Water must not get under the cover of a drone's electronics bay, which is hosed down every evening and opened now and then for service. This part goes between cover and hub.

The cover is thin formed plastic with a flat flange, 1.8 mm thick. The flange is a regular hexagon: from the centre to its flats it runs from 117 to 128 mm, with corner radii of 6 inside and 10 outside. It lies on a flat metal plate. Six M3 screws, one at the middle of each flat and 122.7 mm from the centre, pull it down; there is no other support between them. No stop sets the gap: the screws are turned down until it is 1.3 mm.

Sunlight falls on the edge. 300 a year.

The flange is only 1.8 mm of plastic, held every 123 mm. A stiff gasket would bow it up between the screws and leak there, so the seal has to be soft: closed-cell EPDM foam, which also takes up hardly any water and withstands the sunlight on its edge.

I cut it from 2 mm sheet with a rule die, in one stroke with its holes. A flat ring needs no mould, which suits 300 a year.

Squeezed from 2 to 1.3 mm, the foam gives up a third of its thickness, enough to follow small waves in a formed flange. Only the foam resists the screws: driven tight, they would crush it beside them and bow the flange up in between. So each is turned down just until the flange's top stands 3.1 mm above the plate, 1.3 of gap and 1.8 of flange, and thread locker, put on afresh each time the cover has been off, holds it there. The ring covers the flange's full 11 mm. The 3.4 mm screw holes then still have 4.0 mm of foam on the inside and 3.6 on the outside, so water that comes down a screw cannot creep sideways, and thread locker shuts the thread below it.

One closed ring has no joint to leak, and the six screws that pass through it keep it in place once the cover is on.

CAD program (OpenSCAD, mm):

```openscad
// Canopy seal.

$fn = 96;

CANOPY_FOOT = 117;
CANOPY_RIM = 128;
CANOPY_SCREW = 122.7;
SEAL_T = 2;
CLEAR_3 = 3.4;
COS30 = cos(30);

eps = 0.01;

module hexagon(apothem, r) {
    offset(r = r)
        rotate(30)
            circle((apothem - r) / COS30, $fn = 6);
}

module canopy_screws() {
    for (k = [0:5])
        rotate(60 * k)
            translate([CANOPY_SCREW, 0])
                children();
}

module seal() {
    difference() {
        linear_extrude(SEAL_T)
            hexagon(CANOPY_RIM, 10);
        translate([0, 0, -eps])
            linear_extrude(SEAL_T + 2 * eps) {
                hexagon(CANOPY_FOOT, 6);
                canopy_screws()
                    circle(d = CLEAR_3);
            }
    }
}

seal();
```
